- Hangs one pan, ladle or cup under the wire shelf of a pot rack.
- Datum: the cross wire it hangs on, 2.16 mm thick with its coat, horizontal.
- Neighbouring cross wires lie 26 mm away. Long wires cross just below, 28 mm apart, which leaves openings of 24 x 26 to reach through.
- It takes handles up to 30 mm thick, or enters a hole in a handle from 8 mm up.
- Load: 20 N, hanging free.
- Users move it to another wire by hand, but it must stay on when a pan is lifted away.
- Steam, grease and wiping.
- 57,000 a year; no press tools.

Staying on and coming off by hand are opposite wishes, and a springy crook settles them. Its return leg closes to a mouth of 1.9 mm behind a flared tip. With its own coat, it must spring about 0.4 over the wire. Flat S355 wire, 6 x 1.5, allows this; round 3 mm wire would be 2.4 times as stiff.

The crook is 4.5 mm inside, so the hook swings freely, and it is slim enough to come up through an opening.

Below, the bowl is 35.5 mm inside for a 30 mm handle, with a raised 17 mm tip to keep it in. The 6 mm width enters an 8 mm hole. The bowl's side lies 18.5 mm off the load line: 20 x 18.5 / 2.25 + 2 = 167 MPa, under half of yield.

All bends lie in one plane, the easy way of the flat, for a wire former. Tumbling rounds the tips.

The part in CadQuery (millimetres):

```python
"""Utensil hook."""

from math import cos, radians, sin
import cadquery as cq

FLAT_W, FLAT_T = 6, 1.5
CROOK_R, CROOK_LEG, SHANK_L, BOWL_R, BOWL_WRAP, BOWL_TIP = 3, 13, 70, 18.5, 175, 17
PINCH, FLARE = 11, 30  # the crook narrows to 1.9 behind a flared tip, and clicks over its wire


def sind(angle):
    return sin(radians(angle))


def cosd(angle):
    return cos(radians(angle))


def polar(start, distance, angle):
    return (start[0] + distance * cosd(angle), start[1] + distance * sind(angle))


def start_plane(start, heading):
    """Square to the stock where it starts, with x to the left of the route."""
    return cq.Plane(
        origin=(start[0], 0, start[1]),
        xDir=(-sind(heading), 0, cosd(heading)),
        normal=(cosd(heading), 0, sind(heading)),
    )


def utensil_hook_route(tip):
    """From the flared tip up the return leg, over the crook, whose centre is the origin, down the shank and round the bowl."""
    crook = (0, 0)
    leg_top = polar(crook, CROOK_R, 180 + PINCH)
    leg_bottom = polar(leg_top, -CROOK_LEG, 90 + PINCH)
    flare = polar(leg_bottom, -CROOK_R, PINCH)
    bowl = (CROOK_R + BOWL_R, -SHANK_L)
    bowl_end = polar(bowl, BOWL_R, 180 + BOWL_WRAP)
    return (
        cq.Workplane("XZ")
        .moveTo(*tip)
        .threePointArc(polar(flare, CROOK_R, (PINCH - FLARE) / 2), leg_bottom)
        .lineTo(*leg_top)
        .threePointArc(polar(crook, CROOK_R, (180 + PINCH) / 2), (CROOK_R, 0))
        .lineTo(CROOK_R, -SHANK_L)
        .threePointArc(polar(bowl, BOWL_R, 180 + BOWL_WRAP / 2), bowl_end)
        .lineTo(*polar(bowl_end, BOWL_TIP, BOWL_WRAP - 90))
    )


thickness = FLAT_T
width = FLAT_W
tip = (CROOK_LEG * sind(PINCH) - CROOK_R * (2 * cosd(PINCH) - cosd(FLARE)),
       -CROOK_LEG * cosd(PINCH) - CROOK_R * (2 * sind(PINCH) + sind(FLARE)))
route = utensil_hook_route(tip)

result = (
    cq.Workplane(start_plane(tip, 90 - FLARE))
    .rect(thickness, width)
    .sweep(route)
)
```
